A hydraulic pipe shear closes two equal blades on one bolt. Design the blade: 300 a year.

Datum: the bolt's centre, shear open, y toward the cylinder.
- Bolt: 40 mm. The second blade lies against this one's inner face, turned half round about the y axis, with 0.1 mm between them.
- A 30 mm pin at (47, 52) joins a pair of links, one on each face. They turn the blade through 52° with up to 8.8 kN m before friction.
- A fork plate stands 34 mm from the face between the blades; a link needs 9 mm of that.
- Steel pipe of 60.3 mm must enter the open mouth, and the blades must pass each other fully when shut.
- Pipe must not slide out toward the tips.
- The tips must not collide if the blades are sprung sideways.
- Grit, shock and regular regrinding.

The blade needs a hard edge and a tough body. I mill it 25 mm thick from 30 mm 42CrMo4 plate and harden it to 50 HRC; the flat faces are then ground to 24 mm, and the bores to size. With a 9 mm link it fits the 34 mm room.

The edge is hollow, with a 150 mm radius, and runs into a 22 mm throat, so pipe is drawn inward. Open, the two tips stand about 90 mm apart. The edge's 76° angle leaves plenty of steel behind it.

Load at the tip is the severe case: 8.8 kN m / 0.12 m = 73 kN. Beside the throat the section is about 41 × 22 mm, less the edge's bevel and the rounded back, which leave a modulus of 4.6 cm³; 73 kN × 50 mm gives roughly 790 MPa in a straight bar. The throat's 22 mm curve raises that about 1.6 times at the edge, to some 1270 MPa: nearly nine tenths of the yield, which is about 1450 MPa at this hardness. That leaves little for shock, so the first pair must bite a solid bar at the tips under full pressure, and then show no crack or set at the throat.

The tip's inner face falls back by 1 mm in 10, so the blades lead each other past. The outer face tapers by 8°, and the back is rounded by 12 mm. The bolt's eye has a 41 mm radius.

The part in CadQuery (millimetres):

```python
"""Jaw."""

import math
import cadquery as cq


def eye(centre, r):
    """In an outline: an arc of radius r about centre; a negative r is hollow."""
    return (*centre, r, "eye")


def swung(point, angle, origin=(0, 0)):
    """A point, once it is turned by angle about (0, 0) and then moved by origin."""
    c, s = math.cos(math.radians(angle)), math.sin(math.radians(angle))
    return origin[0] + point[0] * c - point[1] * s, origin[1] + point[0] * s + point[1] * c


JAW_T = 24
JAW_BOLT = 40
JAW_EYE = 41
JAW_TAIL = (47, 52)
TOGGLE_PIN = 30
TOGGLE_RUN = TOGGLE_PIN + 0.06
JAW_EDGE, JAW_BEVEL = ((-98, -72), 150, (4.5, -15)), 76  # centre, radius and span of the hollow edge; the two edges have passed each other everywhere at 45 degrees
JAW_THROAT, TIP_R, TIP_RELIEF = 22, 8, (1, 10)  # the edge runs on round the throat; the tips' inner faces fall away by 1 in 10, so that they lead each other past
THROAT_AT = swung((JAW_EDGE[1] - JAW_THROAT, 0), JAW_EDGE[2][0], JAW_EDGE[0])
TIP_AT = swung((JAW_EDGE[1] + TIP_R - 1, 0), JAW_EDGE[2][1], JAW_EDGE[0])
JAW_TIP, JAW_BACK = (TIP_AT[0], TIP_AT[1] - TIP_R), [eye(TIP_AT, TIP_R), (84, -102, 50), (96, -46, 90), eye(JAW_TAIL, 26)]
JAW = [eye((0, 0), JAW_EYE), eye(THROAT_AT, -JAW_THROAT), *JAW_BACK, (8, 42, 20)]
JAW_CROWN = [(25, -142, 20), *JAW_BACK[1:], (-70, 78, 20), (-70, -90, 20)]
JAW_TAPER, JAW_ROUND = (-45, 8), 12  # from here the outer face falls toward the tip by this angle, and its back is rounded


def outline(points):
    """A closed wire from corners (x, y), rounded corners (x, y, r) and eyes, which go anticlockwise."""
    count, spots = len(points), [cq.Vector(*p[:2]) for p in points]
    radii, runs = [p[2] if len(p) == 4 else 0 for p in points], []
    for k in range(count):
        after = (k + 1) % count
        step = spots[after] - spots[k]
        turn = -math.degrees(math.acos((radii[k] - radii[after]) / step.Length))
        out = cq.Vector(*swung(step.normalized().toTuple(), turn))
        along = cq.Vector(*swung(out.toTuple(), 90))
        runs.append([spots[k] + out * radii[k], spots[after] + out * radii[after], along])
    for k, p in enumerate(points):
        if len(p) == 3 and p[2]:
            before, after = runs[k - 1], runs[k]
            back = p[2] * math.tan(before[2].getAngle(after[2]) / 2)
            before[1], after[0] = spots[k] - before[2] * back, spots[k] + after[2] * back

    start, end, _ = runs[-1]
    wire = cq.Workplane("XY").moveTo(start.x, start.y).lineTo(end.x, end.y)
    for k, p in enumerate(points):
        start, end, _ = runs[k]
        if len(p) > 2 and p[2]:
            wire = wire.tangentArcPoint((start.x, start.y), relative=False)
        if k < count - 1 and (end - start).Length > 1e-6:
            wire = wire.lineTo(end.x, end.y)
    return wire.close()


def jaw_blank():
    return (
        outline(JAW)
        .moveTo(0, 0).circle(JAW_BOLT / 2)
        .moveTo(*JAW_TAIL).circle(TOGGLE_RUN / 2)
        .extrude(JAW_T)
    )


def jaw_crown():
    """On the slope: the line that the rounding of the back ends on, just outside the blade."""
    return outline(JAW_CROWN).offset2D(1)


centre, r, (start, end) = JAW_EDGE
run, (drop, length) = (JAW_T + 1) / math.tan(math.radians(JAW_BEVEL)), TIP_RELIEF
heel = JAW_TIP[1] + length


def wheel(inner, outer, angle):
    return (
        cq.Workplane("XZ")
        .polyline([(inner, 0), (outer, 0), (outer + run, JAW_T + 1), (inner, JAW_T + 1)])
        .close()
        .revolve(angle, (0, 0), (0, 1))
    )


crown = (
    jaw_crown()
    .extrude(-2 * JAW_T)
    .faces(">Z").edges().fillet(JAW_ROUND)
    .translate((0, -JAW_TAPER[0] - 2, 0))
    .rotate((0, 0, 0), (1, 0, 0), JAW_TAPER[1])
    .translate((0, JAW_TAPER[0], JAW_T))
)
edge = wheel(r - 15, r, start - end + 8).rotate((0, 0, 0), (0, 0, 1), end - 8).translate((*centre, 0))
throat = wheel(0, JAW_THROAT, 180).rotate((0, 0, 0), (0, 0, 1), start).translate((*THROAT_AT, 0))
relief = (
    cq.Workplane("YZ")
    .polyline([(heel, 0), (heel - 2 * length, 2 * drop), (heel - 2 * length, 0)])
    .close()
    .extrude(100)
)

result = jaw_blank().intersect(crown).cut(edge).cut(throat).cut(relief)
```
